- Carries an optical encoder's code disc on the end of a motor shaft.
- Datum: the circuit board's face, measured away from the motor.
- Disc: 41 mm across, 14 mm bore, 0.5 mm thick, between 2.4 and 2.9 mm. Its track has 1,000 lines at 17.97 mm radius, read from the board's side.
- Shaft stub: 10 mm, ending at 13.4 mm, with a flat 4.5 mm from the axis over its last 9 mm.
- The disc's distance is set with a gauge at assembly, then locked from the side.
- A cover leaves 44 mm across as far as 5.6 mm, then 22 mm across to 14.6 mm.
- 2,000 rpm, 95 °C, no load but the disc.
- 6,000 a year.

Centring decides this part: 0.01 mm off centre is 0.03° at the track, and one count is 0.09°. Bore, nose and flange are therefore turned from 6061 in one chucking.

The bore is 10.02 mm, so the hub still slides while the gap is set. The nose is 13.96 mm, and the disc is glued round it against a 24 mm flange. At worst these two clearances put the disc 0.03 mm off, about one count; I accept that.

The nose stands 1 mm out of the disc and stays 1.4 mm from the board. The flange is 1.5 mm thick and ends within the cover's wide part.

Behind it the body is 18 mm across, which leaves a 4 mm wall for an M3 x 4 set screw. The screw sits 5 mm behind the disc's seat, over the stub's flat, and doesn't stand out.

CAD program (FreeCAD, mm):

```python
"""Disc hub. z = 0 is the disc's seat, 2.9 mm from the board's face, and z points toward the board, against the brief's measure."""

import FreeCAD as App
import Part
from FreeCAD import Vector

STUB_D = 10
HUB_D = 18
HUB_L = 8.5
HUB_FLANGE_D = 24
HUB_FLANGE_T = 1.5
HUB_NOSE_D = 14
HUB_NOSE_L = 1.5
HUB_SCREW_Z = -5
M3 = 3


def turned(profile):
    """A solid of revolution through (radius, z)."""
    points = [Vector(r, 0, z) for r, z in profile]
    face = Part.Face(Part.makePolygon(points + points[:1]))
    return face.revolve(Vector(0, 0, 0), Vector(0, 0, 1), 360)


def hub_profile():
    """The disc lies on z = 0, round the nose."""
    bore, nose, c = STUB_D / 2 + 0.01, HUB_NOSE_D / 2 - 0.02, 0.3
    return [(bore, HUB_NOSE_L - c), (bore + c, HUB_NOSE_L), (nose - c, HUB_NOSE_L), (nose, HUB_NOSE_L - c), (nose, 0), (HUB_FLANGE_D / 2, 0), (HUB_FLANGE_D / 2, -HUB_FLANGE_T),
            (HUB_D / 2, -HUB_FLANGE_T), (HUB_D / 2, -HUB_L), (bore, -HUB_L)]


hub = turned(hub_profile())
screw = Part.makeCylinder(M3 / 2, HUB_D, Vector(0, 0, HUB_SCREW_Z), Vector(0, 1, 0))
hub = hub.cut(screw)

result = hub
Part.show(result)
```
